This panel closes the back of a benchtop robot's base, where mains power enters and warm air leaves.

Datum: middle of the base's lower rear edge; x to the right seen from the front, z up.

- The opening's frame is 440 × 105 mm, with M4 threads at x ±215, z 18 and 80.
- Mains inlet at x −120, z 35: body 27.6 × 47.6 mm, flange 50 × 54 mm, two M3 screws 40 mm apart on its level centreline. It must be fitted from outside, with no loose nuts.
- Fan inside at x 100, z 32: 60 mm square, open ring about 2,000 mm², holes on a 50 mm square. Fingers must not reach its blades.
- Cable gland with M12 thread at x −170, z 35.
- Main earth point for M4 ring terminals at x −70, z 35, bonded to bare metal.
- Indoor use; 200 machines a year, one panel each.

Everything here is an opening in one plane, so a flat laser-cut sheet does the job: 1.5 mm DC01, powder-coated, 440 × 105 mm. Four screws at the ends hold it.

The inlet's cut-out is 28 × 48 mm. Beside it, two 4.2 mm holes take pressed-in M3 clinch nuts, so the inlet is screwed on from outside. A 4 mm hole takes a pressed earth stud, with the coat masked under the terminal. The gland has a 12.3 mm hole.

For the fan I cut the guard into the panel itself: seven upright slots, 4 mm wide at 7 mm pitch, 34 to 56 mm long to follow the fan's round opening. A finger does not pass 4 mm. The slots open about 1,290 mm², but some 290 mm² of that lies over the fan's 26 mm hub. The 1,000 mm² left is only half the fan's ring of some 2,000 mm², so the guard costs flow; the base's temperature has to be tested with it in place.

CAD program (build123d, mm):

```python
"""Rear panel."""

from itertools import product as combinations
from build123d import *

FRONT = (0, -1, 0)
BACK = (0, 1, 0)
CUT = Mode.SUBTRACT


def pm(half, middle=0):
    return (middle - half, middle + half)


def row(count, pitch, middle=0):
    return tuple(middle + (k - (count - 1) / 2) * pitch for k in range(count))


def grid(x, y, z):
    """Every point of the given coordinates; each is a number or a tuple of numbers."""
    return list(combinations(*(v if isinstance(v, tuple) else (v,) for v in (x, y, z))))


CLEARANCE = {3: 3.4, 4: 4.5, 5: 5.5, 6: 6.6}
CLINCH_HOLE = {3: 4.2, 4: 5.4}
BASE_W = 440
BASE_Z = 15
DECK_Z = 120
BASE_H = DECK_Z - BASE_Z
SIDE_BAND = 10
SIDE_ROWS = (18, 80)  # heights of the panel's screws
SHEET_T = 1.5
FAN_AT, FAN_HOLES = (100, 47), 25  # 60 mm fan, holes 50
INLET_AT, INLET_CUT, INLET_SCREWS = (-120, 50), (28, 48), 20  # IEC 60320 C14 module
EARTH_AT, GLAND_AT = (-70, 50), (-170, 50)


def on(way, points, frame=Pos()):
    """Places at the points, their z along way: out of the face."""
    return [frame * Location(Plane(p, z_dir=way)) for p in points]


def drill(way, points, d, depth):
    """Holes into the face that looks along way."""
    with Locations(*on(way, points)):
        Cylinder(d / 2, depth, align=(Align.CENTER, Align.CENTER, Align.MAX), mode=CUT)


def slots(plane, spots, length, width, angle=0):
    with BuildSketch(plane) as sketch:
        with Locations(*[spot[:2] for spot in spots]):
            SlotOverall(length, width, rotation=angle)
    return sketch.sketch


def rounded(plane, size, radius, spot=(0, 0)):
    with BuildSketch(plane) as sketch:
        with Locations(spot):
            RectangleRounded(size[0], size[1], radius)
    return sketch.sketch


with BuildPart() as panel:
    extrude(rounded(Plane.XZ, (BASE_W, BASE_H), 2, (0, BASE_H / 2)), SHEET_T, dir=BACK)
    drill(FRONT, grid(pm((BASE_W - SIDE_BAND) / 2), 0, SIDE_ROWS), CLEARANCE[4], SHEET_T)
    drill(FRONT, grid(pm(FAN_HOLES, FAN_AT[0]), 0, pm(FAN_HOLES, FAN_AT[1] - BASE_Z)), CLEARANCE[4], SHEET_T)
    for x, length in zip(row(7, 7, FAN_AT[0]), (34, 48, 54, 56, 54, 48, 34)):
        extrude(slots(Plane.XZ, [(x, FAN_AT[1] - BASE_Z)], length, 4, 90), SHEET_T, dir=BACK, mode=CUT)
    extrude(rounded(Plane.XZ, INLET_CUT, 1, (INLET_AT[0], INLET_AT[1] - BASE_Z)), SHEET_T, dir=BACK, mode=CUT)
    drill(FRONT, grid(pm(INLET_SCREWS, INLET_AT[0]), 0, INLET_AT[1] - BASE_Z), CLINCH_HOLE[3], SHEET_T)
    drill(FRONT, [(EARTH_AT[0], 0, EARTH_AT[1] - BASE_Z)], 4, SHEET_T)
    drill(FRONT, [(GLAND_AT[0], 0, GLAND_AT[1] - BASE_Z)], 12.3, SHEET_T)

result = panel.part
```
